Cover for the mains compartment in the base of a freezer, 1,500 a year. It keeps fingers off 230 V terminals and has to come off for service without any cable being undone except its own earth lead.

Datum: the top of the base's steel deck, mid-width, with y to the rear. The covered parts take x 170 to 410 and y 595 to 868, and reach 105 mm up; wires loop a little higher. The rear is closed by a grille whose inner face is at y = 868.5. The front is closed by a fixed wall 247 mm wide and 128 mm high, centred on x = 290, with its front face at y = 591.5. The cables from the rest of the freezer pass through that wall. The grille carries the mains inlet, a battery switch, an alarm terminal and an earth stud, whose leads run forward into the compartment.

Neighbours limit the width to x 125 to 465. The deck has holes for 4.2 mm tapping screws at x = 155 and 425, y = 700 and 830. An M4 earth stud goes in the top at (385, 835). Dry, warm air.

Front and rear are already closed, so the cover only has to be a top and two sides: an upturned channel with no hole for a cable. Once the grille, its own screws and its earth lead are off, it lifts a little and draws out to the rear. The grille stays on its leads and is laid flat on the floor behind the base; the cover, open below and at both ends, passes over them. Each of these leads needs 200 mm of slack for that, or it would have to be undone.

It is 250 mm wide and 130 mm high outside and 278 mm long. That puts it 0.5 mm clear of the front wall on each side, just over that wall's top, and up against the grille, so no finger gets in at the joints. Above the tallest part there are 24 mm for wires.

The sides end in lips turned 20 mm outwards, where a screwdriver reaches the four screws from above. Their holes are 4.6 mm. The lips span x 145 to 435, inside the room given.

Galvanised sheet, 1 mm thick, is stiff enough once folded, needs no paint in dry air, and gives the earth stud bare metal. It is laser-cut and takes four folds.

CAD program (OpenSCAD, mm):

```openscad
// Hood, drawn upside down: the outside of its top lies at z = 0, its lips end at z = 130, and y runs to the front.
// The origin is the middle of the top: x = 290, y = 729.5 and 130 mm above the deck from the brief's datum.

$fn = 96;

DEPTH = 870;
SKIN = 1;
GRILLE_T = 1.5;
BASE_END = DEPTH - GRILLE_T;
HOOD = [250, 278, 130];
HOOD_AT = 290;
HOOD_Y = BASE_END - HOOD[1] / 2;
HOOD_SCREWS = [for (s = [-1, 1], y = [700, 830]) [HOOD_AT + s * (HOOD[0] / 2 + 10), y]];
HOOD_EARTH = [385, 835];
LIP = 20;

function arc(c, r, from, to, steps = $fn / 4) =
    [for (i = [0 : steps]) let (a = from + (to - from) * i / steps) c + r * [cos(a), sin(a)]];

module pierce(d, places, z = 0, reach = 4) {
    for (p = places)
        translate([p[0], p[1], z])
            cylinder(d = d, h = 2 * reach, center = true);
}

// Half of the bent section in x, z: floor, wall and a lip turned out
module half_section(w, h, t, lip) {
    e = w / 2;
    foot = [e - 2 * t, 2 * t];
    head = [e + t, h - 2 * t];
    polygon(concat(
        [[-1, 0]],
        arc(foot, 2 * t, -90, 0),
        arc(head, t, 180, 90),
        [[e + lip, h - t], [e + lip, h]],
        arc(head, 2 * t, 90, 180),
        arc(foot, t, 0, -90),
        [[-1, t]]
    ));
}

// A folded pan, with walls and lips toward +x and -x
module pan(w, d, h, t, lip) {
    rotate([90, 0, 0])
        linear_extrude(height = d, center = true)
            union() {
                half_section(w, h, t, lip);
                mirror([1, 0]) half_section(w, h, t, lip);
            }
}

difference() {
    pan(HOOD[0], HOOD[1], HOOD[2], SKIN, LIP);
    pierce(4.6, [for (p = HOOD_SCREWS) [p[0] - HOOD_AT, HOOD_Y - p[1]]], HOOD[2]);
    pierce(4, [[HOOD_EARTH[0] - HOOD_AT, HOOD_Y - HOOD_EARTH[1]]]);
}
```
